A steel cabinet has two doors and a flap, each on three concealed hinges. Design the hinge half that belongs to the door; one design is to serve all three.

Measured from the pin's axis, with the door shut:
- The door is a folded pan of 2.5 mm steel. The inside of its face lies 17.5 mm in front, the inside of its folded edge 6.5 mm outboard. The bend between them has 2.5 mm inside radius, and the edge ends 10 mm behind.
- The fixed half is 20 mm long and rounded to 5.5 mm radius about the axis. Its arm leaves inboard. A 6 mm pin is pressed into it and stands out 10 mm at each end.
- Free room: 12 mm inboard, up to a foam seal, and 18 mm behind.

Further:
- Doors swing 110 degrees, the flap 90.
- A door weighs about 17 kg. When it is pushed against its stop, one hinge may take 1,000 N across the pin.
- Indoor use, opened by hand.
- Nine in each product, 1,800 a year.

The pin stands out at both ends of the fixed half, so the door's half is a fork: two ears of 10 mm with a 21 mm gap, which leaves 1 mm of end play. Each end of the pin then carries only half the load.

The fork fills the corner of the pan and is welded to it. Its outer corner is cut off by 2.7 mm to clear the bend. In front of the pin an 11 mm deep web joins the ears; it stays 1 mm clear of the fixed half's round nose. Inboard and behind, the gap is open, because the fixed arm sweeps through there as the door swings.

The bores are 6.3 mm, so the door turns on a pin that stays put. At 5.5 mm from the axis, the thinnest wall beside a bore is 2.35 mm. With 500 N on each ear that is 500 / (2 x 2.35 x 10) = 11 MPa.

S235 bar is milled, since it welds to the door. The lug is coated with the door, its bore plugged.

The model, in build123d:

```python
"""Door hinge lug. A fork that fills the pan's corner, welded to the pan's edge on both sides of the fixed lug."""

from build123d import *

SHEET = 2.5  # thickness and inside bend radius of boxes and doors
SEAM = 0.2  # gap at a welded corner
RIM = 30
DOOR_DEPTH = 30
DOOR_FACE = -38
HINGE_IN, HINGE_Y = 9, -18  # the pin, from the outer edge and from the boxes' front
HINGE_PIN, HINGE_PLAY, HINGE_R = 6, 0.3, 5.5
LUG_H, EAR_H, FORK_PLAY = 20, 10, 1  # the lug on the box stands between the two ears of the door's


def block(xs, ys, zs):
    """A box between two values on each axis."""
    return Solid.make_box(*(abs(b - a) for a, b in (xs, ys, zs)), Plane((min(xs), min(ys), min(zs))))


def span(size, middle=0):
    return middle - size / 2, middle + size / 2


foot, edge, bend, top = DOOR_FACE + SHEET - HINGE_Y, HINGE_IN - SHEET, SHEET + SEAM, DOOR_FACE + DOOR_DEPTH - HINGE_Y
with BuildPart() as lug:
    with BuildSketch():
        Polygon((-HINGE_R, foot), (edge - bend, foot), (edge, foot + bend), (edge, top), (edge / 2, top),
                (-HINGE_R, HINGE_R / 2), align=None)
        Circle((HINGE_PIN + HINGE_PLAY) / 2, mode=Mode.SUBTRACT)
    extrude(amount=(LUG_H + FORK_PLAY) / 2 + EAR_H, both=True)
    add(block((-RIM, RIM), (-HINGE_R - FORK_PLAY, top), span(LUG_H + FORK_PLAY)), mode=Mode.SUBTRACT)

result = lug.part
```
